This piece joins a rover's tread ring to its driven hub. Datum: the tread's inboard edge, z outboard.

- Tread: 102 mm bore, 68 mm wide. Five lugs end at z = 8; tapping screws (2.9 mm) at radius 46.3, from 4° in 72° steps, reach 10 mm further.
- Tread drains, 3.5 mm: at z = 16, 34 and 52, in 22.5° steps from 33.75°, every fourth left out.
- Hub: 38 mm flange with its face at z = 42; four M4 screws on 30 mm, at 45°, under a 41 mm clamp plate.
- A fixed bearing carrier, 54 mm across, ends at z = 35.5. Keep dust from it.
- Cap, 58 mm: three hooks, 8 mm wide, at radius 24 and 0°, 120° and 240°, catch at z = 39.5.
- Loads: 65 N radial, 45 N sideways at the ground, 4.8 N m.
- Soil must fall out. 20 a year.

Soil has to leave, so the centre is open: a thin ring, five spokes and a hub. With a skirt, hook slots and radial drains in one piece, it would need a complex mould; printed PA12 needs none at 20 a year.

The ring is 101.4 mm across, 0.3 mm a side inside the tread, and 2 mm thick. Bosses behind the five lugs take the screws, and a spoke runs to each. The spokes are 5 mm thick and 22 mm deep. The peak torque puts 4.8 / 0.0463 / 5 = 21 N on each one's outer end, about 4 MPa in bending at the hub.

The web is 4 mm thick over the hub's face, with a 2.5 mm recess that centres it on the flange. Behind it a skirt of 55.4 mm bore overlaps the fixed carrier by 13 mm with a 0.7 mm gap, so dust has a long way in. Drain holes repeat the tread's inner two rows between the spokes; the third lies beyond the ring.

CAD program (build123d, mm):

```python
"""Wheel centre."""

import math
from build123d import *

CLEAR_M4 = 4.5
TAPPING_PILOT = 2.3
LEAD_IN = 0.5
PLATE_T, THICK_PLATE_T = 3, 5
INNER_Y = 103
GAP_Y = INNER_Y + PLATE_T
SHAFT_D = 8
ARM_CASE_T = 9
RUNNING_GAP = 0.5
ARM_LID_T = 3
ARM_LID_Y = GAP_Y + ARM_CASE_T
ARM_Y = ARM_LID_Y + ARM_LID_T + RUNNING_GAP
STANDOFF_L = 40
MOTOR_FACE_Y = ARM_Y + THICK_PLATE_T + STANDOFF_L
CARRIER_L = 19
FLANGE_T = 3
CARRIER_Y = MOTOR_FACE_Y + FLANGE_T
RETAINER_Y = CARRIER_Y + CARRIER_L
RETAINER_FLOOR = 1
FELT_T = 3
FELT_SQUEEZE = 0.5
HUB_FLANGE_D = 38
HUB_FLANGE_T = 6
HUB_PCD = 30
HUB_NECK_L = RETAINER_FLOOR + FELT_T - FELT_SQUEEZE
HUB_FACE_Y = RETAINER_Y + HUB_NECK_L + HUB_FLANGE_T
WHEEL_Y, WHEEL_W, WHEEL_R = 153, 68, 67
RIM_BORE = 102
GROUSERS = 16
DRAIN_D, DRAIN_STEP, DRAIN_REPEAT = 3.5, 18, 4  # every fourth gap is plain
SPOKES, SPOKE_T, SPOKE_DEPTH, SPOKE_ANGLE = 5, 5, 22, 4
TREAD_SCREW_R, LUG_W, LUG_T, LUG_SETBACK = 46.3, 9, 6, 2
CENTRE_RING_T, CENTRE_PLAY, CENTRE_SETBACK = 2, 0.3, 18
CENTRE_HUB_D, SKIRT_BORE, SKIRT_L, WEB_T, WEB_RECESS = 58, 55.4, 17, 4, 2.5
HOOKS = 3
HOOK_R = 24
HOOK_W = 8
HOOK_T = 1.6
HOOK_BARB = 0.8
ON = (Align.CENTER, Align.CENTER, Align.MIN)


def polar(radius, angle):
    return radius * math.cos(math.radians(angle)), radius * math.sin(math.radians(angle))


def ring_of(diameter, count, start=0):
    return [polar(diameter / 2, start + 360 * k / count) for k in range(count)]


def radial(radius, angle, z):
    """A place on a cylinder about z, whose own z points outward."""
    return Rot(0, 0, angle) * Pos(radius, 0, z) * Rot(0, 90, 0)


def half_section(points):
    """The face that a turned piece is revolved from; points are (radius, z)."""
    with BuildSketch(Plane.XZ) as section:
        with BuildLine():
            Polyline(points, close=True)
        make_face()
    return section.sketch


WHEEL_SCREWS = ring_of(HUB_PCD, 4, 45)
SPOKE_ANGLES = [SPOKE_ANGLE + 360 * k / SPOKES for k in range(SPOKES)]
TREAD_SCREWS = [polar(TREAD_SCREW_R, angle) for angle in SPOKE_ANGLES]
DRAIN_ANGLES = [360 * (k + 0.5) / GROUSERS for k in range(GROUSERS) if k % DRAIN_REPEAT]
DRAIN_ROWS = [WHEEL_W / 2 + k * DRAIN_STEP for k in (-1, 0, 1)]
WEB_BACK, WEB_FRONT = HUB_FACE_Y - WHEEL_Y - WEB_RECESS, HUB_FACE_Y - WHEEL_Y + WEB_T
HOOK_ANGLES = [360 * k / HOOKS for k in range(HOOKS)]

outer, back, front = RIM_BORE / 2 - CENTRE_PLAY, LUG_SETBACK + LUG_T, WHEEL_W - CENTRE_SETBACK
with BuildPart() as centre:
    with BuildSketch(Plane.XY.offset(back)):
        Circle(outer)
        Circle(outer - CENTRE_RING_T, mode=Mode.SUBTRACT)
    extrude(amount=front - back)
    with Locations(*[(x, y, back) for x, y in TREAD_SCREWS]):
        Cylinder(LUG_W / 2 - 0.7, WEB_FRONT - back, align=ON)
    with BuildSketch(Plane.XY.offset(WEB_FRONT)):
        with PolarLocations(CENTRE_HUB_D / 2 - 1, SPOKES, SPOKE_ANGLE):
            Rectangle(TREAD_SCREW_R - CENTRE_HUB_D / 2 + 1, SPOKE_T, align=(Align.MIN, Align.CENTER))
    extrude(amount=-SPOKE_DEPTH)
    revolve(half_section([(SHAFT_D, WEB_FRONT), (CENTRE_HUB_D / 2, WEB_FRONT), (CENTRE_HUB_D / 2, WEB_BACK - SKIRT_L), (SKIRT_BORE / 2 + LEAD_IN, WEB_BACK - SKIRT_L),
                          (SKIRT_BORE / 2, WEB_BACK - SKIRT_L + LEAD_IN), (SKIRT_BORE / 2, WEB_BACK), (HUB_FLANGE_D / 2 + 0.15, WEB_BACK),
                          (HUB_FLANGE_D / 2 + 0.15, WEB_FRONT - WEB_T), (SHAFT_D, WEB_FRONT - WEB_T)]), Axis.Z)
    with Locations(*WHEEL_SCREWS):
        Hole(CLEAR_M4 / 2)
    with Locations(*[(x, y, back) for x, y in TREAD_SCREWS]):
        Hole(TAPPING_PILOT / 2, 12)
    with Locations(*[Rot(0, 0, angle) * Pos(HOOK_R + 0.1, 0, WEB_BACK) for angle in HOOK_ANGLES]):
        Box(HOOK_T + HOOK_BARB + 0.6, HOOK_W + 0.6, WEB_FRONT, align=(Align.MAX, Align.CENTER, Align.MIN), mode=Mode.SUBTRACT)
    between_spokes = [a for a in DRAIN_ANGLES if min(abs((a - s + 180) % 360 - 180) for s in SPOKE_ANGLES) > 7]
    with Locations(*[radial(outer - CENTRE_RING_T - 1, angle, z) for angle in between_spokes for z in DRAIN_ROWS[:2]]):
        Cylinder(DRAIN_D / 2, WHEEL_R, align=ON, mode=Mode.SUBTRACT)

result = centre.part
```
